Needed: 40,000 a year of a bracket that holds a guide wheel on the shoulder of a pool robot. The wheel rolls along the pool wall on an upright axis.

Take the wheel's centre as datum. The wheel is 66 across. Its tyre is 8.5 high, its rim reaches 7.3 below the centre, and its hub is 23.8 high. A pin is pushed in from above: 9.6 thick down to 11.5 below the centre and 7.6 beneath that, with a snap that needs a bottom face about 14.6 below the centre.

The bracket stands on the flat floor of a pocket in the hull, 38 inboard of the axis. That floor is 34 wide and 32 high, with its corners rounded to a radius of 7, and it can carry bosses wherever you want them. The outboard half of the rim must stay free.

The boat bumps the wall with 80 N, from ahead or from the side. Sun, chlorinated and salt water.

A U of ASA, open outboard, holds the pin at both ends. It is 30 mm high, so it enters the 32 mm pocket; the square corners of its base clear the pocket's round ones by 0.2 mm. The arms are 3.1 mm thick at the root and taper to just over 2 mm at the tip. That leaves about 0.4 mm over and under the hub. In plan each arm narrows from 26 mm at the base to 22 mm, with a round end 11 mm from the axis, well inside the wheel's rim.

Two 2.9 mm screws hold the 2.5 mm base, 8.3 mm above and below centre. There their heads lie over and under the tyre's band instead of behind it. With 80 N from ahead, the base tips about its edge: 80 x 38 / 13.2 = 230 N, or 115 N for each screw.

The upper hole is 9.8 mm and the lower 7.8 mm, so the pin fits only from above. One slide forms both.

The model, in CadQuery:

```python
"""Wheel fork."""

import cadquery as cq

SIDES = (1, -1)  # above and below the wheel's centre
CLEAR = 3.3
WHEEL_X = 196
AXLE_D = 9.6
PRONG_D = 7.6
POCKET_X = 158
FORK_H = 30
FORK_SCREW = 8.3


def fork_blank():
    reach, h = WHEEL_X - POCKET_X, FORK_H / 2
    plan = (
        cq.Workplane("XY")
        .bezier([(-reach, 13.2), (-reach + 12, 11.3), (-14, 11.3), (0, 11)])
        .threePointArc((11, 0), (0, -11))
        .bezier([(0, -11), (-14, -11.3), (-reach + 12, -11.3), (-reach, -13.2)])
        .close()
        .extrude(h + 1, both=True)
    )
    side = (
        cq.Workplane("XZ")
        .polyline([
            (-reach, -h), (12, 0.5 - h), (12, 2.6 - h), (2.5 - reach, 3.1 - h),
            (2.5 - reach, h - 3.1), (12, h - 2.6), (12, h - 0.5), (-reach, h),
        ])
        .close()
        .extrude(20, both=True)
    )
    screws = (
        cq.Workplane("YZ", origin=(-reach, 0, 0))
        .pushPoints([(0, s * FORK_SCREW) for s in SIDES])
        .circle(CLEAR / 2)
        .extrude(3)
    )
    return plan.intersect(side).cut(screws)


def fork_slides():
    prong = cq.Workplane("XY", origin=(0, 0, -FORK_H / 2 - 1)).circle((PRONG_D + 0.2) / 2).extrude(20)
    axle = cq.Workplane("XY").circle((AXLE_D + 0.2) / 2).extrude(60)
    return prong.union(axle)


blank = fork_blank()
slides = fork_slides()

result = blank.cut(slides)
```
